Instruments of up to 100 kg are bolted to this 600 mm round table and then turned and tipped on their side. 12 a year.

Datum: the underside and the axis.

- Spindle: flange 200 across, spigot 119.84 x 7, eight M10 on a 174 circle, screwed from above. Two 10 mm dowels on that circle stand 15 high; only the spigot may centre.
- In the spigot's middle is a socket with a flange 39.7 square, reaching 29.5 above the datum. It needs a flush lid when unused.
- Fixtures: M8 on eight equal radial lines, every 25 mm from 125 to 275 radius.
- A 12 mm locking pin rises 9 mm into the underside at 205 radius, in any of four quarter positions.
- The top lies up to 38 above the datum.

Loads: 1,000 N at the rim, or 525 N m when tipped. The top is wiped clean, never painted, and must stay flat. Nothing may stand proud of it.

A bare face that is wiped and scratched for years should be stainless, so I take 304 plate, milled and then ground on both sides to 35 mm.

This thickness is for stiffness. 1,000 N at the rim, 200 mm outside the flange, bends a strip as wide as the flange, 200 mm, with roughly 5 MPa and by roughly 0.02 mm. It also gives room for holes from both sides: M8 threads 16 deep from above and pin holes 10 deep from below.

The eight M10 heads sink into 11 mm counterbores, below the top. Underneath, a 120 recess 8 deep takes the spigot with 1 mm to spare, so the table rests on the flange. The dowel holes are 10.5, so they set the angle and can't fight the spigot.

A 62 bore clears the socket's corners. Above it a 90 recess, 4.76 deep, holds the lid flush, just over the socket. The four pin holes are 13 across with a small lead-in, so the pin enters without fine setting.

The model, in build123d:

```python
"""Table."""

import math
from typing import NamedTuple
from build123d import *

CLOCKING_D = 10.5
SWELL_Y = 158
BOSS_H = 3
TABLE_D = 600
TABLE_T = 35
TABLE_PCD = 174
TABLE_ROWS, TABLE_RADII = 8, range(125, 276, 25)
TABLE_SPIGOT_D, TABLE_SPIGOT_L, TABLE_BORE, CENTRE_CAP_D, CENTRE_CAP_T, CENTRE_CAP_PCD = 120, 7, 62, 90, 4.76, 76
PIN_D = 12
PIN_TRAVEL = 12
STOW_PIN_H = 44
STOW_GAP = 3
STOW_PLAY = 1
STOW_HOLE_D, STOW_HOLE_L = PIN_D + STOW_PLAY, PIN_TRAVEL - STOW_GAP + 1
TABLE_STOW_R = SWELL_Y + BOSS_H + STOW_PIN_H
COARSE = {3: 0.5, 4: 0.7, 5: 0.8, 6: 1, 8: 1.25, 10: 1.5, 12: 1.75, 16: 2, 20: 2.5}
CLEAR = {3: 3.4, 4: 4.5, 5: 5.5, 6: 6.6, 8: 9, 10: 11, 12: 13.5, 16: 17.5}
LEAD_IN = 0.5
UP = (Align.CENTER, Align.CENTER, Align.MIN)


class Holes(NamedTuple):
    """Like holes in a face whose z points out of the metal. Threads are drawn at the major diameter."""
    face: Plane
    spots: list
    d: float
    depth: float
    kind: str = "drilled"  # or "tapped", "reamed"
    through: bool = False
    seat: tuple = None  # counterbore: diameter, depth
    sink: float = 0  # countersink's diameter
    fine: float = 0  # pitch of a fine thread

    pitch = property(lambda h: h.fine or COARSE[h.d])
    core = property(lambda h: round(h.d - h.pitch + 0.01, 1) if h.kind == "tapped" else h.d - 0.2 * (h.kind == "reamed"))
    drilled = property(lambda h: h.depth if h.through or h.kind == "drilled" else h.depth + (2.5 * h.pitch if h.kind == "tapped" else 1.5))
    point = property(lambda h: h.core / 2 / math.tan(math.radians(59)))
    mouth = property(lambda h: h.sink or (h.d + 2 * LEAD_IN) * (h.kind == "reamed"))

    def places(self, up=0):
        return [Location(self.face) * Pos(u, v, up) for u, v in self.spots]


def hole_shape(h):
    r = h.d / 2
    top = [(h.seat[0] / 2, 0), (h.seat[0] / 2, -h.seat[1]), (r, -h.seat[1])] if h.seat else [(h.mouth / 2, 0), (r, r - h.mouth / 2)] if h.mouth else [(r, 0)]
    full = h.drilled if h.kind == "reamed" else h.depth
    pilot = [(h.core / 2, -full), (h.core / 2, -h.drilled)] if h.drilled > full else []
    end = [(0, -full)] if h.through else [*pilot, (0, -h.drilled - h.point)]
    with BuildPart() as hole:
        revolve(half_section([(0, 0), *top, (r, -full), *end]), Axis.Z)
    return hole.part


def drill(*groups):
    """Cuts these holes in the piece that is being built."""
    if groups:
        add([at * shape for h in groups for shape in [hole_shape(h)] for at in h.places()], mode=Mode.SUBTRACT)


def half_section(points):
    with BuildSketch(Plane.XZ) as section:
        Polygon(*points, align=None)
    return section.sketch


def polar(r, angle):
    return r * math.cos(math.radians(angle)), r * math.sin(math.radians(angle))


def ring(pcd, count, start=0):
    return [polar(pcd / 2, start + 360 * k / count) for k in range(count)]


def top(z):
    return Plane.XY.offset(z)


def under(z):
    """A face that looks down; its x is the piece's x, its y the piece's -y."""
    return Plane((0, 0, z), (1, 0, 0), (0, 0, -1))


def flipped(spots):
    return [(x, -y) for x, y in spots]


def clearance(face, spots, screw, depth, **more):
    return Holes(face, spots, CLEAR[screw], depth, through=True, **more)


TABLE_SCREWS, TABLE_DOWELS = ring(TABLE_PCD, 8), ring(TABLE_PCD, 2, 22.5)
TABLE_SINK, TABLE_EDGE = 11, 1
CENTRE_CAP_SCREWS = ring(CENTRE_CAP_PCD, 2)
TABLE_HOLES = [clearance(top(TABLE_T), TABLE_SCREWS, 10, TABLE_T, seat=(17.5, TABLE_SINK)),
               Holes(top(TABLE_T), [polar(r, 360 * k / TABLE_ROWS) for k in range(TABLE_ROWS) for r in TABLE_RADII], 8, 16, "tapped"),
               Holes(top(TABLE_T - CENTRE_CAP_T), CENTRE_CAP_SCREWS, 4, 7, "tapped"),
               Holes(under(0), flipped(TABLE_DOWELS), CLOCKING_D, 16, sink=CLOCKING_D + 2 * LEAD_IN),  # the spigot centres, the dowels only clock
               Holes(under(0), ring(2 * TABLE_STOW_R, 4), STOW_HOLE_D, STOW_HOLE_L, sink=STOW_HOLE_D + 2 * LEAD_IN)]

recess, step = TABLE_SPIGOT_L + 1, TABLE_T - CENTRE_CAP_T
with BuildPart() as table:
    Cylinder(TABLE_D / 2, TABLE_T, align=UP)
    Cylinder(TABLE_SPIGOT_D / 2, recess, align=UP, mode=Mode.SUBTRACT)
    rims = table.edges().filter_by(GeomType.CIRCLE).group_by(Axis.Z)
    chamfer(rims[0] + rims[-1], TABLE_EDGE)
    Cylinder(TABLE_BORE / 2, TABLE_T, align=UP, mode=Mode.SUBTRACT)
    with Locations((0, 0, step)):
        Cylinder(CENTRE_CAP_D / 2, CENTRE_CAP_T, align=UP, mode=Mode.SUBTRACT)
    drill(*TABLE_HOLES)

result = table.part
```
